Stepping on a floor jack's pedal pushes this part into a pump barrel with a 25 mm bore, 42 mm long, to bring the empty saddle up quickly. Measured from the barrel's outer end, a seal lies 5 to 9 mm inside, the chamber's floor is 80 mm inside, and the pedal's toe, rounded and 12 mm wide, touches this part between 58 mm outside at its furthest out and 9 mm outside at full travel, up to 17 mm off the axis. A return spring, 43 mm inside and 50 mm outside, stands round the barrel and pushes the part back against the toe; the oil reaches 44 bar, and 400 pieces a year are needed.

The seal and the barrel rub on this part at every stroke, so it is turned from 42CrMo4, hardened and ground. At 24.96 mm it has 0.04 mm of play in the bore.

The stem is 80 mm long under a 6 mm head. At its furthest out it still has 28 mm in the barrel, well past the seal; at full travel its tip stops 3 mm short of the chamber's floor, and the head 3 mm short of the barrel.

The head is 50 mm across, which covers the whole spring and the toe's path 17 mm off centre. The oil's force is 4.4 MPa × 491 mm² = 2.2 kN; at 17 mm it bends the stem with only 24 MPa. A small cone joins stem and head in place of a sharp corner, and the tip tapers over 2 mm to enter the seal.

The model, in FreeCAD:

```python
"""Pedal plunger. z = 0 is the head's outer face, which the toe presses; the stem points to -z, into the barrel."""

import FreeCAD as App
import Part
from FreeCAD import Vector

PLUNGER_PLAY = 0.04
FAST_D = 25
FAST_L = 80
FAST_HEAD_D = 50
FAST_HEAD_T = 6


def turned(*corners):
    """A solid about z, from the corners of its half section as (diameter, z)."""
    points = [Vector(d / 2, 0, z) for d, z in corners]
    section = Part.Face(Part.makePolygon(points + points[:1]))
    return section.revolve(Vector(0, 0, 0), Vector(0, 0, 1), 360)


def pin_end(d, z):
    return [(d, z - 1), (d - 2, z), (0, z)]


d = FAST_D
length = FAST_L
head_d = FAST_HEAD_D
head_t = FAST_HEAD_T

tip, fit = -head_t - length, d - PLUNGER_PLAY

result = turned(
    (0, tip),
    (d - 1.5, tip),
    (fit, tip + 2),
    (fit, -head_t - 0.8),
    (d + 1.6, -head_t),
    (head_d, -head_t),
    *pin_end(head_d, 0),
)
Part.show(result)
```
